Opposite its driven shaft, each limb joint has a plain plastic stub on the servo case. This part lets the moving bracket turn on that stub; 14,000 a year.

Heights are from the middle of the case. The bracket's cheek lies at 24.8 mm and is held by M2.5 x 4 screws on a 14 mm circle, through 1.5 mm of sheet. It has an 8 mm opening round the stub, which ends at 25.6 mm. A fixed holder plate reaches up to 21.85 mm and comes within 10 mm of the stub's axis. A bought acetal bush runs on the 4.8 mm stub: 6 mm outside before its press allowance, 3.5 mm long, with a flange 10 mm across and 0.5 mm thick on the case side.

No torque passes here, only side load, normally about the robot's 16 N. It should need no grease.

Only 2.95 mm lies between the fixed plate and the cheek, so this is a flat disc, 2.5 mm thick, which leaves 0.45 mm of running gap. The same 2.5 mm takes exactly what is left of a 4 mm screw after the cheek, so no point reaches the plate.

I turn it from 6061-T6 bar and ream the bore to 6 mm. The bush is 0.08 mm larger and stays in by its press fit, with its flange behind the disc. Acetal on the plastic stub runs dry, and 16 N over 4.8 x 3.5 mm is only about 1 MPa.

The four M2.5 threads are on the 14 mm circle. At 20 mm diameter the disc leaves about 1.7 mm of metal outside them. The rim and the bore have 0.3 mm chamfers, which also lead the bush in.

CAD program (FreeCAD, mm):

```python
"""Idler disc. The face that takes the bracket's cheek is z = 0, 24.8 mm from the middle of the case; the case lies below, and the bush is pressed in from that side."""

import math

import FreeCAD as App
import Part
from FreeCAD import Vector

CIRCLE_R = 7
DISC_D, DISC_T, DISC_EDGE, DISC_THREAD = 20, 2.5, 0.3, 2.5
BUSH_D = 6

base = Vector(0, 0, -DISC_T)
disc = Part.makeCylinder(DISC_D / 2, DISC_T, base)
disc = disc.cut(Part.makeCylinder(BUSH_D / 2, DISC_T, base))
disc = disc.makeChamfer(DISC_EDGE, [e for e in disc.Edges if isinstance(e.Curve, Part.Circle)])
for i in range(4):
    a = math.radians(90 * i)
    p = Vector(CIRCLE_R * math.cos(a), CIRCLE_R * math.sin(a), -DISC_T - 1)
    disc = disc.cut(Part.makeCylinder(DISC_THREAD / 2, DISC_T + 2, p))

result = disc
Part.show(result)
```
